A glass display stands 2.2 mm in front of a circuit board, and something must support it there when a finger presses on it. Play in the housing lets the two stand up to 0.2 mm further apart. Datum: middle of the board's lower edge, u across, to the right as seen from behind, v up, mm.

The glass is 32×34, centred, lower edge at v 2. Solder pins stand 1 out of the board:
- six columns of three, pitch 2.54, at u −16 to −1 in steps of 3, v 19.1
- three, pitch 3, at (−11.2, 35.4)
- two, pitch 2, at (−8.7, 27.6) and at (−1.6, 27.6)
- six, pitch 1.5, at (10.2, 3.2)

A ribbon socket, 13.3×4.6×1.9, sits at (0, 10.8), with solder feet above and below. Its 6.5 wide ribbon comes up from the glass's lower edge. A 6 mm foam ring sits at (−18, 25.6). Indoors; 300 a year.

Foam would let the glass bend over the pins, so this is a rigid plate, 32 × 34 × 2.2 mm, that fills the gap. Thin tape on both faces holds it. At 0.05 mm each, the tapes add 0.1 mm, which the 0.2 mm of play takes.

Blind pockets 1.4 mm deep clear the 1 mm pins by 0.4 mm and leave 0.8 mm of plastic between the pins and the glass. They are at least 2.1 mm wide, which allows for solder round each pin. A shallow pocket of the same depth clears the socket's feet.

The ribbon socket is too tall for a pocket, so it gets a window with 0.3 mm of play all round, which also locates the plate. A 7.5 mm slot runs from the window to the lower edge for the ribbon. A bite in one side clears the foam ring.

It is PLA, printed solid with the glass's side on the bed. That face comes out flat, and the pockets open upward.

The part in CadQuery (millimetres):

```python
"""Display backing. In the main board's u and v; the glass lies on z = 0. Its window fits round the ribbon's socket, which locates it."""

import cadquery as cq

SCREEN = 30.8
SCREEN_H = 21.6
MIC_X = 18
MIC_H = 27
PANEL_W = 32
PANEL_H = 34
PANEL_TOP = SCREEN_H + SCREEN / 2 + 0.4
RIBBON_W = 6.5
BACKING_T, TAIL_POCKET, TAIL_ROOM = 2.2, 1.4, 2.1  # rigid plate behind the glass, with blind pockets over the board's pins
GASKET_D = 6
BOARD_FOOT = 1.4
MIC_AT = (-MIC_X, MIC_H - BOARD_FOOT)
HEADERS_AT = [(-16 + 3 * k, 19.1) for k in range(6)]
HEADER_PITCH = 2.54
CELL_SOCKET_AT, SPEAKER_SOCKET_AT, TOUCH_SOCKET_AT, HARNESS_SOCKET_AT = (-11.2, 35.4), (-8.7, 27.6), (-1.6, 27.6), (10.2, 3.2)
MICRO_FIT = dict(ways=3, pitch=3, width=9.7, up=2.5, down=2.4, height=9.9, proud=7, pin=0.64, hole=1.02)  # Molex Micro-Fit+
PH = dict(ways=2, pitch=2, width=5.9, up=1.7, down=2.8, height=6, proud=2, pin=0.5, hole=0.75)  # JST PH
ZH = dict(ways=6, pitch=1.5, width=10.5, up=1.3, down=2.2, height=4.5, proud=1.5, pin=0.5, hole=0.73)  # JST ZH
MAIN_SOCKETS = [(CELL_SOCKET_AT, MICRO_FIT), (SPEAKER_SOCKET_AT, PH), (TOUCH_SOCKET_AT, PH), (HARNESS_SOCKET_AT, ZH)]
RIBBON_SOCKET_AT = (0, 10.8)
RIBBON_SOCKET_W = 13.3
RIBBON_SOCKET_L = 4.6

low = PANEL_TOP - PANEL_H - BOARD_FOOT
window = (
    cq.Workplane("XY")
    .center(*RIBBON_SOCKET_AT)
    .rect(RIBBON_SOCKET_W + 0.6, RIBBON_SOCKET_L + 0.6)
    .extrude(BACKING_T)
)
ribbon = (
    cq.Workplane("XY")
    .center(*RIBBON_SOCKET_AT)
    .moveTo(0, -PANEL_H / 2)
    .rect(RIBBON_W + 1, PANEL_H)
    .extrude(BACKING_T)
)
mic = cq.Workplane("XY").center(*MIC_AT).circle(GASKET_D / 2 + 0.3).extrude(BACKING_T)
backing = (
    cq.Workplane("XY", origin=(0, low, 0))
    .box(PANEL_W, PANEL_H, BACKING_T, centered=(True, False, False))
    .edges("|Z")
    .fillet(1)
    .cut(window)
    .cut(ribbon)
    .cut(mic)
)

top = cq.Workplane("XY", origin=(0, 0, BACKING_T))
backing = backing.cut(
    top.pushPoints(HEADERS_AT).rect(TAIL_ROOM, 2 * HEADER_PITCH + TAIL_ROOM).extrude(-TAIL_POCKET)
)
for at, kind in MAIN_SOCKETS:
    backing = backing.cut(
        top.pushPoints([at])
        .rect((kind["ways"] - 1) * kind["pitch"] + TAIL_ROOM, TAIL_ROOM + 0.6)
        .extrude(-TAIL_POCKET)
    )
backing = backing.cut(  # the socket's solder feet
    top.pushPoints([RIBBON_SOCKET_AT]).rect(RIBBON_W + 1, RIBBON_SOCKET_L + 3).extrude(-TAIL_POCKET)
)

result = backing
```
